Along each floor rail of a gantry cutting machine, a toothed bar takes the thrust of the travel drive, 1,330 N running and up to 3,230 N in a stall, from a 25-tooth pinion of module 2, 20° and 20 mm face. It seats on the rail's web, which is 11 mm thick and flat from 21 to 75 mm above the rail's underside, with 9 mm holes 65 mm up, at 104, 417, 625 and 938 mm either side of the rail's middle; the pinion's axis stands 48 mm out from the web, fishplates cover the web up to 54 mm, and the pinion is lowered past the rail's head, which reaches 17.5 mm out. Rails are 2,086 mm long and butt end to end, so the pinion must run over the joints, in scale dust and with weekly grease; 400 are needed a year.

Crossing a butt joint in step needs a length of whole pitches: 332 × 2π = 2,086 mm, with each end in the middle of a tooth gap.

The teeth are milled in C45 bright bar. With the whole stall load at a tooth's tip, its root sees 6 × 3,230 × 4.5 / (20 × 4.96²) = 177 MPa, about half of C45's yield, so strength doesn't call for hardening.

The bar is 25 mm deep. That puts the pitch line 23 mm from the web, where the pinion's 25 mm pitch radius meets it. The pinion's tips then pass the rail's head with 3.5 mm to spare. A 20 mm face matches the pinion and fits between the fishplates and the fillet under the head.

Eight M8 threads enter from the back, so no screw head interrupts the teeth. Shared evenly, a stall puts 3,230 / 8 = 404 N on each. Their core holes stop 5.7 mm short of the tooth roots.

The model, in build123d:

```python
"""Long rack.

Its back lies on the web at x = 0, y = 0 is the rail's middle, and z = 0 is the line of the holes, 65 mm above the rail's underside.
"""

import math
from build123d import *

UP = (0, 0, 1)
RIGHT = (1, 0, 0)
BACK = (0, 1, 0)
CUT = Mode.SUBTRACT
BOTH = (-1, 1)
PITCH = {3: 0.5, 4: 0.7, 5: 0.8, 6: 1, 8: 1.25, 10: 1.5, 12: 1.75, 16: 2}
MODULE = 2
RACK_FACE, RACK_HEIGHT = 20, 25
LONG_RACK_TEETH = 332
LONG_RACK_HOLES = [s * y for s in BOTH for y in (104, 417, 625, 938)]


def at(point, way=UP):
    """A place whose Z axis points the given way; its X axis stays the machine's X where it can."""
    return Location(Plane(point, x_dir=BACK if way[0] else RIGHT, z_dir=way))


def about(half, middle=0):
    return middle - half, middle + half


def outline(corners, plane=Plane.XY):
    """A sketch through corners (u, v), or (u, v, radius) where they are rounded."""
    with BuildSketch(plane) as sketch:
        Polygon(*[c[:2] for c in corners], align=None)
        for u, v, radius in (c for c in corners if len(c) == 3):
            fillet(sketch.vertices().sort_by_distance((u, v, 0))[0], radius)
    return sketch.sketch


def prism(axis, span, corners, mode=Mode.ADD):
    """Extrudes an outline over a span of X (corners y, z), Y (x, z) or Z (x, y)."""
    plane, way = {"X": (Plane.YZ.offset(span[0]), RIGHT), "Y": (Plane.XZ.offset(-span[0]), BACK), "Z": (Plane.XY.offset(span[0]), UP)}[axis]
    extrude(outline(corners, plane), span[1] - span[0], dir=way, mode=mode)


def rods(d, starts, way, length, mode=Mode.ADD):
    with Locations(*[at(start, way) for start in starts]):
        Cylinder(d / 2, length, align=(Align.CENTER, Align.CENTER, Align.MIN), mode=mode)


def drill(d, starts, way, depth):
    rods(d, starts, way, depth, CUT)


def tap_drill(size, pitch=None):
    return math.floor(10 * (size - (pitch or PITCH[size])) + 0.55) / 10


def tapped(size, starts, way, depth, pitch=None):
    """A blind thread; its core hole runs three pitches further."""
    drill(tap_drill(size, pitch), starts, way, depth + 3 * (pitch or PITCH[size]))
    drill(size, starts, way, depth)


def rack_outline(module, teeth, height):
    """A rack along v with its back on u = 0; both ends lie in the middle of a gap."""
    pitch, lean, root = math.pi * module, math.tan(math.radians(20)), height - 2.25 * module
    top, foot, half = pitch / 4 - module * lean, pitch / 4 + 1.25 * module * lean, teeth * pitch / 2
    tooth = [(root, -foot), (height, -top), (height, top), (root, foot)]
    return [(0, -half), (root, -half), *[(u, v + (k + 0.5) * pitch - half) for k in range(teeth) for u, v in tooth], (root, half), (0, half)]


with BuildPart() as rack:
    prism("Z", about(RACK_FACE / 2), rack_outline(MODULE, LONG_RACK_TEETH, RACK_HEIGHT))
    tapped(8, [(0, y, 0) for y in LONG_RACK_HOLES], RIGHT, 11)

result = rack.part
```
